- Brings one side of a 300 V AC line into a panel meter; the current is 0.5 mA.
- It is moulded into an ABS plate 2.4 mm thick. Datum: the plate's outer face.
- Outside: M3 thread for up to two ring lugs of 0.8 mm, a washer and a lock washer of 0.5 mm each, and a 2.4 mm nut.
- Inside: a circuit board 0.8 mm thick with a 1.9 mm hole, soldered on.
- Neither nut nor board may press on the plastic, which would creep.
- Nut torque 0.5 Nm. A wire pulls sideways with 50 N; a nut driver pushes inward with 50 N.
- The next terminal is 10 mm away, centre to centre.
- 400,000 a year.

One headed piece of brass C260, tin plated so that it solders, does the clamping, anchoring and connecting.

The stud is 6 mm long, since lugs, washers and nut take 1.6 + 1.0 + 2.4 = 5.0 mm. Behind it come a shoulder 4.8 mm across and 1 mm long, a knurl of 6.2 x 0.8 mm, and a collar like the shoulder. Together they make 2.8 mm, so 0.2 mm stands proud of each face of the plate: the nut clamps the lugs on the shoulder, and the board rests on the collar.

At 0.5 Nm the nut pulls with about 500/(0.2 x 3) = 830 N. On the shoulder's ring, 3.2 to 4.5 mm, that is 105 MPa, which work-hardened brass bears. The knurl keeps the stud from turning and from being pushed through. A smooth disc would have only friction to hold it against the 0.5 Nm, so the rim has a straight knurl of 0.5 mm pitch, 6.2 mm over the teeth: 39 teeth, 0.2 mm deep. At a radius of 3 mm they take 500/3 = 167 N. Each meets the ABS with 0.14 mm² across the pull, 5.4 mm² in all, so the pressure is 31 MPa, below the plastic's yield of about 40 MPa. A 1.7 mm pin passes the board and stands 0.5 mm beyond it for the solder.

The part in CadQuery (millimetres):

```python
"""Terminal. The nut clamps the lugs on the shoulder, the knurl takes its torque, and the board is soldered on the pin.

z = 0 is the shoulder's face, 0.2 mm outside the plate's outer face, and z points into the meter."""

import cadquery as cq

STUD_D = 3
STUD_POINT = 0.3
STUD_EDGE = 0.15
TERMINAL_L = 6
SHOULDER, KNURL, COLLAR, PIN = (4.8, 1), (6.2, 0.8), (4.8, 1), (1.7, 1.3)  # diameter, height
KNURL_TEETH, KNURL_DEPTH = 39, 0.2  # straight, 0.5 mm pitch


def stud_profile(shank_d, length, steps):
    """Half outline: a pointed shank under z = 0, and above it steps of (diameter, height) with broken edges."""
    points, r, z = [(0, -length), (shank_d / 2 - STUD_POINT, -length), (shank_d / 2, STUD_POINT - length)], shank_d / 2, 0
    for d, height in steps:
        if d / 2 > r:
            points += [(r, z), (d / 2 - STUD_EDGE, z), (d / 2, z + STUD_EDGE)]
        else:
            points += [(r, z - STUD_EDGE), (r - STUD_EDGE, z), (d / 2, z)]
        r, z = d / 2, z + height
    return points + [(r, z - STUD_EDGE), (r - STUD_EDGE, z), (0, z)]


length = TERMINAL_L
steps = [SHOULDER, KNURL, COLLAR, PIN]

grooves = (  # 90 degree grooves between the knurl's teeth; they pass clear of shoulder and collar
    cq.Workplane("XY")
    .polarArray(KNURL[0] / 2, 0, 360, KNURL_TEETH)
    .polygon(4, 2 * KNURL_DEPTH)
    .extrude(SHOULDER[1] + KNURL[1] + COLLAR[1])
)

result = (
    cq.Workplane("XZ")
    .polyline(stud_profile(STUD_D, length, steps))
    .close()
    .revolve(360, (0, 0, 0), (0, 1, 0))
    .cut(grooves)
)
```
